This reel carries a pull starter's rope. Heights run from the fixed ring it rests on.

- Post: 12 mm thick. A driver rests on the reel's hub at height 7.8.
- Rope: 2.5 mm thick, 695 mm wound, pulled with 150 N at height 6.8; 6.2 mm knot with a 7 mm tail. Torque matters most. A wall surrounds it at 27.9 mm radius.
- Below: a spiral spring, 5 mm high, out to 24.6 mm radius. Its end hooks round a 1.5 mm wall on 25.4 mm radius. Floor: −6.5.
- Above: a coil spring, 17 mm inside and 21 mm outside. Its hook has 3 mm radius, 12.5 mm from the axis.
- The driver's 35.2 mm flange reaches down to height 9.3, its lug of 176° to 4.8 between radii 15.2 and 17.4. It needs 100° of travel between 3.6 N·m stops.
- Preloading: the reel must hold the rope.
- 100,000 a year.

Torque calls for a large drum, and the surrounding wall caps the reel at 54 mm. I make the drum 40 mm across: three turns and then two hold 695 mm, and a badly laid third layer, stacked to 20 + 3 × 2.5 = 27.5 mm radius, stands 0.5 mm out of the flanges but still clears the surrounding wall by 0.4 mm.

The stops carry 3.6 N·m, so the material is PA6-GF30, injection moulded. Two slides form the groove, which widens toward the rim to release them.

The hollow drum houses the coil spring round a hub with 0.125 mm of play a side. A curved peg, 2.8 mm thick, takes that spring's hook. Opposite it stands a walled nest of 84°. It keeps the knot and its tail off the spring, and its end walls stop the lug: 360 − 84 − 176 leaves the 100° of travel.

Underneath, a 1.5 mm wall reaches down to −5 and encloses the spiral spring, with a slit for its hook. The rope enters through a flared hole, and a notch in the upper flange holds it during preloading.

The part in CadQuery (millimetres):

```python
"""Reel. The fixed ring it rests on, height 0 in the brief, is at z = 9.2 (WEB_Z) here."""

import math
import cadquery as cq

DRAFT = 0.6
PLAY = 0.125  # a side, on running fits
ROOT_R = 0.5
LEAD_IN = 0.7
POST_R = 6
HOOK_WALL = 1.5
REEL_R, REEL_Z, REEL_RIM_Z, LAND_R, RECESS_R = 27, 22, 21, 20.6, 18.2
NOTCH_AT, NOTCH_W, NOTCH_R = 113, 2.6, 22.7
WEB_Z, WEB, CASE_R, CASE_Z, CASE_GAP = 9.2, 1.5, 25.4, 4.2, 11
DRUM_R, GROOVE_Z, HUB_R, HUB_Z = 20, 19.3, 7.8, 17
PEG_WALL, PEG_Z, PEG_LEAD, PEG_SPAN = 2.8, 14.5, 2.5, 45
NEST_R, NEST_WALL, NEST_Z, NEST_SPAN, STOP_SPAN = 10.7, 1, 18.1, 84, 10  # the knot's nest, whose end walls stop the cam
ROPE_D = 2.5
KNOT_Z = 14.2
STRIP_T = 0.35
STRIP_HOOK_R = 1.1
HOOK_PLAY = STRIP_HOOK_R - (STRIP_T + HOOK_WALL) / 2  # a side, between a hook and the wall in it
COIL_R = 9.5
LEG_AT = -4.5
COILS = 5.5
WIRE_BEND_R = 3
HOOK_AT = LEG_AT - 360 * COILS


def polar(r, angle):
    return r * math.cos(math.radians(angle)), r * math.sin(math.radians(angle))


def lean(height):
    """What a drafted wall gains over this height."""
    return height * math.tan(math.radians(DRAFT))


def corner(point):
    return cq.selectors.NearestToPointSelector((*point, 0))


def curved_wall(z, r, width, start, span):
    """Outline of a round-ended wall about the axis."""
    inner, outer = r - width / 2, r + width / 2
    middle, end = start + span / 2, start + span

    def tip(angle, toward):
        (x, y), (dx, dy) = polar(r, angle), polar(width / 2, toward)
        return x + dx, y + dy

    return (
        cq.Workplane("XY", origin=(0, 0, z))
        .moveTo(*polar(outer, start))
        .threePointArc(polar(outer, middle), polar(outer, end))
        .threePointArc(tip(end, end + 90), polar(inner, end))
        .threePointArc(polar(inner, middle), polar(inner, start))
        .threePointArc(tip(start, start - 90), polar(outer, start))
        .close()
    )


def nest_outline(z):
    """Outline of the nest: a curved wall about the axis, with a radial stop at each end."""
    inner, back, outer = NEST_R, NEST_R + NEST_WALL, RECESS_R + 1
    end = NEST_SPAN / 2
    stop = end - STOP_SPAN
    middle = (end + stop) / 2
    return (
        cq.Workplane("XY", origin=(0, 0, z))
        .moveTo(*polar(inner, -end))
        .threePointArc((inner, 0), polar(inner, end))
        .lineTo(*polar(outer, end))
        .threePointArc(polar(outer, middle), polar(outer, stop))
        .lineTo(*polar(back, stop))
        .threePointArc((back, 0), polar(back, -stop))
        .lineTo(*polar(outer, -stop))
        .threePointArc(polar(outer, -middle), polar(outer, -end))
        .close()
    )


def rope_groove(out=REEL_R + 1):
    """It widens toward the rim, for the slides that form it"""
    low, flare = WEB_Z + WEB + 0.2, 0.3
    section = (
        cq.Sketch()
        .polygon([(DRUM_R, low), (REEL_R + 0.5, low - flare), (out, low - flare),
                  (out, GROOVE_Z + flare), (REEL_R + 0.5, GROOVE_Z + flare), (DRUM_R, GROOVE_Z), (DRUM_R, low)])
        .vertices("<X")
        .fillet(2 * ROOT_R)
    )
    return cq.Workplane("XZ").placeSketch(section).revolve(360, (0, 0, 0), (0, 1, 0))


def rope_hole():
    """The rope's end goes through a flared hole in the drum to its knot"""
    return cq.Workplane(obj=cq.Solid.makeCone(
        ROPE_D / 2 + 0.15, ROPE_D / 2 + 0.85, 4,
        pnt=cq.Vector(RECESS_R - 0.5, 0, KNOT_Z), dir=cq.Vector(1, 0, 0)))


web_top, bore = WEB_Z + WEB, POST_R + PLAY
bore_low = bore + lean(HUB_Z - WEB_Z)
section = (
    cq.Sketch()
    .polygon([(bore_low + LEAD_IN, WEB_Z), (REEL_R, WEB_Z), (REEL_R, REEL_RIM_Z),
              (LAND_R + 0.2, REEL_Z - 0.4), (LAND_R - 0.1, REEL_Z), (RECESS_R, REEL_Z), (RECESS_R - lean(REEL_Z - web_top), web_top),
              (HUB_R + lean(HUB_Z - web_top), web_top), (HUB_R, HUB_Z), (bore, HUB_Z),
              (bore_low - lean(LEAD_IN), WEB_Z + LEAD_IN), (bore_low + LEAD_IN, WEB_Z)])
    .vertices(corner((REEL_R, REEL_RIM_Z)) + corner((HUB_R, web_top)) + corner((HUB_R, HUB_Z)) + corner((RECESS_R, web_top)))
    .fillet(ROOT_R)
)
reel = cq.Workplane("XZ").placeSketch(section).revolve(360, (0, 0, 0), (0, 1, 0)).cut(rope_groove())

# Case of the rewind spring: the outer hook goes round the end of its wall
case_start, case_span = -math.degrees(HOOK_PLAY / CASE_R), 360 - CASE_GAP
case = cq.Solid.makeLoft([
    curved_wall(WEB_Z, CASE_R, HOOK_WALL, case_start, case_span).val(),
    curved_wall(CASE_Z, CASE_R, HOOK_WALL - 2 * lean(WEB_Z - CASE_Z), case_start, case_span).val(),
], True)
reel = reel.union(cq.Workplane(obj=case))

# The damper's hook goes round the end of a curved peg
reel = reel.union(
    curved_wall(web_top, COIL_R + WIRE_BEND_R, PEG_WALL, HOOK_AT - PEG_LEAD, PEG_SPAN)
    .extrude(PEG_Z - web_top, taper=DRAFT)
)

# The nest keeps the knot and its tail off the damper, and its end walls are the stops of the cam's lug
reel = reel.union(nest_outline(web_top).extrude(NEST_Z - web_top, taper=DRAFT))

# Notch that holds the rope while the spring is preloaded
notch = (
    cq.Workplane("XY", origin=(0, 0, GROOVE_Z - 1))
    .pushPoints([polar(REEL_R, NOTCH_AT)])
    .slot2D(2 * (REEL_R - NOTCH_R) + NOTCH_W, NOTCH_W, NOTCH_AT)
    .extrude(REEL_Z - GROOVE_Z + 1)
)
reel = reel.cut(notch).cut(rope_hole())

result = reel
```
